At the lower end of a levitated shaft, one small part clamps the thrust disc and also shows an inductive sensor where the shaft stands along its axis. All depths are below the disc's underside.
- The shaft's M10x1.25 thread ends at 11 mm.
- The sensor is 8 mm across, on the axis, with its face at 20 mm. It needs a flat steel target 1 mm away that covers it fully.
- The part turns in a bore 35 mm across whose floor is at 20.5 mm.
- The lower magnet can pull the disc down against it with about 420 N, when the rotor has landed.
- Speed is 27,000 rpm, so the shape must be balanced about the axis.
- It is undone from below whenever the bearings are changed.
- Surroundings: dry nitrogen under vacuum. Quantity: 400 a year.

A nut with a closed end does both jobs. It is 19 mm long, which puts its end face 1 mm from the sensor. C45 steel gives the sensor a magnetic target, and nickel plating keeps it from rusting.

It is made from hexagon bar, 19 mm across flats, sawn, then faced at both ends, drilled and tapped on the lathe. The open end is faced in the same chucking as the thread, so that it seats squarely on the disc. The bar's flats take the spanner, and the shape is even about the axis. The end face reaches 5.5 mm past the sensor on every side, so the turning corners stay outside it. Those corners are 22 mm across and clear the 35 mm bore by 6.5 mm.

The thread is 13 mm deep for 11 mm of shaft, so the nut clamps the disc before the shaft touches bottom. The drilled hole's floor is finished flat, because the point of a common 118° drill would run 2.6 mm deeper and leave only 0.9 mm on the axis. Below the flat floor 3.5 mm of solid steel remains as the target.

The pull is small for this thread: 420 / (π x 10 x 11 / 2) = 2.4 MPa. Vacuum-grade thread lock, fresh at each bearing change, keeps the nut from working loose at speed.

The part in OpenSCAD (millimetres):

```openscad
// Target nut. Clamps the thrust disc; its closed end is the axial sensor's target.
// The closed end's face is at z = 0, and the disc's underside at z = NUT_L.

$fn = 96;

NUT_M = 10;
NUT_PITCH = 1.25;
NUT_AF = 19;
NUT_L = 19;
NUT_TAP = 13;
eps = 0.01;

// Diameter and depth of the core hole under a blind thread.
function tap_drill(m, depth, pitch) =
    [round((m - pitch + 0.01) * 10) / 10, depth + 2 * pitch];

// Blind hole down from the origin.
module blind_hole(d, depth) {
    translate([0, 0, -depth])
        cylinder(d = d, h = depth + eps);
}

// Blind threads, down from the origin.
module tapped(m, depth, pitch) {
    drill = tap_drill(m, depth, pitch);
    blind_hole(m, depth);
    blind_hole(drill[0], drill[1]);
}

module nut() {
    difference() {
        cylinder(r = NUT_AF / 2 / cos(30), h = NUT_L, $fn = 6);
        translate([0, 0, NUT_L])
            tapped(NUT_M, NUT_TAP, NUT_PITCH);
    }
}

nut();
```
